- Joins the antenna mast of a drone to a clamp on one of its arms. Datum: the clamp's top face, z up.
- Clamp: a flat of 16 × 14 mm with an M6 thread in its centre. The arm's tube lies 10 mm below the face and must not be touched.
- Mast: an aluminium tube, 8 mm outside, whose lower end stands at z = 6.
- On the mast: a 45 g satellite antenna, its centre about 146 mm above the face.
- Shaken in flight and at landing. It must not work loose.
- Rain and spray. 200 a year.

All but the two spanner flats is round about one axis, so the foot is turned in one piece from aluminium 6061-T6, with the thread on it.

The M6 stud is 9 mm long and stops 1 mm above the arm's tube. A 2 mm relief under the shoulder lets the 14 mm body seat flat on the clamp. That shoulder is as wide as the flat allows.

Shaking must not unscrew the stud, so it goes in with thread lock and its shoulder is drawn down hard. A foot that is round all over would give a spanner no hold for this, so two flats, 12 mm across, are milled from z = 1 to z = 8; they leave 1.95 mm of wall beside the socket. Tightened to 2 N m, the stud pulls with about 2 N m / (0.2 × 6 mm) = 1.7 kN, or 100 MPa in the relief, which 6061-T6 bears.

The relief is the weakest section, at 4.6 mm. The antenna's weight held sideways makes 0.44 N × 146 mm = 64 N mm, or 7 MPa for each g of side shock.

The mast is bonded 14 mm deep in an 8.1 mm socket. The body tapers from 14 to 11 mm toward the top, where the bending is less.

The part in OpenSCAD (millimetres):

```openscad
// Mast foot.

$fn = 96;

BOND = 0.1;
MAST_FOOT_D = 14;
MAST_FOOT_TIP = 11;
MAST_FOOT_H = 20;
MAST_STUD = 9;
MAST_SOCKET = 14;
MAST_RELIEF = [4.6, 2];
MAST_FLATS = 12;  // for a 12 mm spanner; the shoulder below them stays whole
MAST_FLATS_Z = [1, 8];
MAST_D = 8;

// Half of a round piece's section, from [diameter, place along the axis] pairs.
module half_section(points) {
    polygon([for (p = points) [p[0] / 2, p[1]]]);
}

MAST_FOOT_PROFILE = [
    [0, -MAST_STUD],
    [5, -MAST_STUD],
    [6, 0.5 - MAST_STUD],
    [6, -MAST_RELIEF[1]],
    [MAST_RELIEF[0], -MAST_RELIEF[1]],
    [MAST_RELIEF[0], 0],
    [MAST_FOOT_D, 0],
    [MAST_FOOT_D, 5],
    [MAST_FOOT_TIP, MAST_FOOT_H],
    [MAST_D + BOND, MAST_FOOT_H],
    [MAST_D + BOND, MAST_FOOT_H - MAST_SOCKET],
    [0, MAST_FOOT_H - MAST_SOCKET]
];

module foot() {
    difference() {
        rotate_extrude() half_section(MAST_FOOT_PROFILE);
        for (s = [-1, 1])
            translate([s * (MAST_FLATS + MAST_FOOT_D) / 2, 0, (MAST_FLATS_Z[0] + MAST_FLATS_Z[1]) / 2])
                cube([MAST_FOOT_D, MAST_FOOT_D, MAST_FLATS_Z[1] - MAST_FLATS_Z[0]], center = true);
    }
}

foot();
```
